Needed: 1,200 a year of the arm-side end of an adjustable link, which pushes a drone's folding arm shut through a toggle. Take the pin in the arm's lug as datum. It is a 3 mm spring pin across a slot 3.2 mm wide, whose floor lies 5 mm below the pin's centre, and the link turns on it as the arm folds. A sleeve, tapped M4 x 0.5 to a depth of 8.5 mm, faces the pin with its mouth 20.95 mm away; turning it must lengthen or shorten the link by at least 0.5 mm. The sleeve's other end is tapped M4 x 0.7, of the same hand, so one turn changes the length by 0.2 mm. The link is set to 700 N of push and sees 2.5 kN in a hard knock. It works in spray and isn't greased.

The push runs down a 4 mm rod. Over the 9.8 mm² of an M4 x 0.5 thread, 2.5 kN is 255 MPa, and on the pin it bears with 2,500 / (3 x 3) = 280 MPa. Annealed 303 would yield at about that, so the rod is 420 stainless, hardened after machining.

It is turned with a 7 mm head, then two flats are milled 3 mm apart, leaving 0.2 mm of play in the slot. The flats run on 8 mm past the pin's centre, so the rod clears the slot as well. The head's chamfered corners swing 4.2 mm from the pin's centre and stay 0.8 mm off the slot's floor. The eye is 3.2 mm, free on the spring pin.

The rod ends 26.95 mm from the pin, 6 mm inside the sleeve. It is threaded for 10 mm, which leaves 4 mm of thread outside and 2.5 mm of depth ahead for adjustment. Changing the link by 0.5 mm takes 2.5 turns, which move the rod 1.25 mm in the sleeve.

The model, in FreeCAD:

```python
"""Lock link."""

import FreeCAD as App
import Part
from FreeCAD import Vector

LEAD_IN = 0.4
LINK_EYE_BORE = 3.2
LINK_T = 3
LINK_D = 4
LINK_EYE = 7
LINK_EYE_CHAMFER = 1.2
LINK_FLATS = 8
LINK_L = 50.95  # from pin to pin, just reaching through dead centre; the sleeve is then turned to set the push
LINK_SLEEVE = (12, 30)
LINK_ENGAGED = 6


def spin(*profile):
    """A profile of (radius, z), revolved about z."""
    points = [Vector(x, 0, z) for x, z in profile]
    section = Part.Face(Part.makePolygon(points + points[:1]))
    return section.revolve(Vector(0, 0, 0), Vector(0, 0, 1), 360)


def bore(point, way, d, depth):
    """A flat-bottomed hole from a point along a way."""
    return Part.makeCylinder(d / 2, depth, Vector(*point), Vector(*way))


LINK_REACH = LINK_L - LINK_SLEEVE[1] + LINK_ENGAGED
reach = LINK_REACH

r, rod, cut = LINK_EYE / 2, LINK_D / 2, LINK_EYE_CHAMFER
link = spin((0, -r), (r - cut, -r), (r, cut - r), (r, r - cut), (rod, 2 * r - rod - cut), (rod, reach - LEAD_IN), (rod - LEAD_IN, reach), (0, reach))
for y in (-LINK_T / 2 - LINK_EYE, LINK_T / 2):
    link = link.cut(Part.makeBox(2 * LINK_EYE, LINK_EYE, r + LINK_FLATS, Vector(-LINK_EYE, y, -r)))
link = link.cut(bore((0, -r, 0), (0, 1, 0), LINK_EYE_BORE, LINK_EYE))

result = link.removeSplitter()
Part.show(result)
```
